This lid closes the top of a soft artificial stomach and lets three lines in.

- Datum: its sealing face, z outwards.
- Clamp: ISO 2852 size 38 (flange 50.5 mm, rim 2.85 mm, back 20 degrees). The closed clamp has a 43 mm bore and reaches z = 7.
- Gasket: 47 mm across, bead of 1.5 mm radius on a 43.5 mm circle, to be squeezed to 2 mm. The mating flange has a land from 48 mm outwards, 1 mm proud.
- Feed: silicone tube, 12 mm outside and 9 inside, pulled on by hand.
- Dosing: polyurethane hose, 8 mm outside and 6 inside.
- Catheter: 3 mm, in a soft 7 mm bung that goes 7 mm deep.
- Pressure inside: 0.033 MPa at test. Acid meal, washed after each run.
- Two a year.

Three different connections on one small disc suit printing, and two a year rule out a mould. I print it in resin with the gasket face on top, so that no support marks the seal.

The flange copies the clamp's profile, with a groove for the bead and a 1 mm land that meets its partner and stops the squeeze. The disc is 5.5 mm thick. At test pressure, 1.25 × 0.033 × (21.75 / 5.5)² gives 0.65 MPa, and up to treble beside the bores.

A 38 mm pad rises to z = 10, 3 mm above the clamp. The feed and dosing spigots stand in wells in it, 2 mm wider than their tubes, so the tubes go on down to the disc. Their barbs are 10.4 and 6.8 mm across, wider than the tubes' bores, and grip by stretching them. The bung sits in a taller boss with a 6.4 mm bore, which squeezes it round the catheter.

CAD program (build123d, mm):

```python
"""Inlet lid."""

import math
from functools import cache
from build123d import *

LEAD_IN = 0.4
EDGE = 0.5
FLANGE_D, RIM, TAPER = 50.5, 2.85, 20
GROOVE_D, GROOVE_R = 43.5, 1.6
JOINT_GAP = 2  # between the two gasket faces, with the clamp tight
LAND_BORE = 48  # outside this, the rims meet and stop the squeeze; a wing nut at 0.5 N m puts 9 MPa on them
LID_T = 5.5
TUBE_AT, DOSE_AT, PROBE_AT = (-7, 6), (6, -11), (11, 2)
PAD_D, PAD_H, WELL_ROOM = 38, 10, 2  # the inlet lid stands proud of its clamp, with a well round each barb
SPIGOT_H = 9
FEED_D, FEED_BORE = 12, 9
BARB_L, FEED_BARB, DOSE_BARB = 4, 10.4, 6.8
BUNG_SEAT_D = 6.4
PROBE_BOSS_H = 14
CAGE_D = 41
HOSE_D = 8
HOSE_WALL = 1
UP = (Align.CENTER, Align.CENTER, Align.MIN)


def outline(*points):
    """A closed outline of (radius, z) points, to revolve about z."""
    return Face(Wire.make_polygon([(r, 0, z) for r, z in points]))


def taper_z(radius):
    """Height of a flange's back over its face."""
    return RIM + (FLANGE_D / 2 - radius) * math.tan(math.radians(TAPER))


FLANGE = [(LAND_BORE / 2, 0), (LAND_BORE / 2, -JOINT_GAP / 2), (FLANGE_D / 2, -JOINT_GAP / 2), (FLANGE_D / 2, RIM)]


@cache
def lid_blank():
    with BuildPart() as part:
        revolve(outline((0, 0), *FLANGE, (CAGE_D / 2, taper_z(CAGE_D / 2)), (CAGE_D / 2, LID_T), (0, LID_T)))
        Torus(GROOVE_D / 2, GROOVE_R, mode=Mode.SUBTRACT)
    return part.part


def spigot(d, barb):
    root = SPIGOT_H - BARB_L
    with BuildPart() as part:
        revolve(outline((0, 0), (d / 2, 0), (d / 2, root), (barb / 2, root), (barb / 2, root + 0.5), (d / 2 - LEAD_IN, SPIGOT_H), (0, SPIGOT_H)))
    return part.part


with BuildPart() as part:
    add(lid_blank())
    with Locations((0, 0, LID_T)):
        Cylinder(PAD_D / 2, PAD_H - LID_T, align=UP)
    fillet(part.edges().group_by(Axis.Z)[-1], EDGE)
    for at, tube, d, barb, bore in ((TUBE_AT, FEED_D, FEED_BORE + 0.4, FEED_BARB, 6.5), (DOSE_AT, HOSE_D, HOSE_D - 2 * HOSE_WALL + 0.1, DOSE_BARB, 3)):
        with Locations((*at, LID_T)):
            Cylinder((tube + WELL_ROOM) / 2, PAD_H, align=UP, mode=Mode.SUBTRACT)
            add(spigot(d, barb))
        with Locations(at):
            Cylinder(bore / 2, LID_T + SPIGOT_H, align=UP, mode=Mode.SUBTRACT)
    with Locations(PROBE_AT):
        Cylinder(BUNG_SEAT_D / 2 + 1.5, LID_T + PROBE_BOSS_H, align=UP)
        Cylinder(BUNG_SEAT_D / 2, LID_T + PROBE_BOSS_H, align=UP, mode=Mode.SUBTRACT)

result = part.part
```
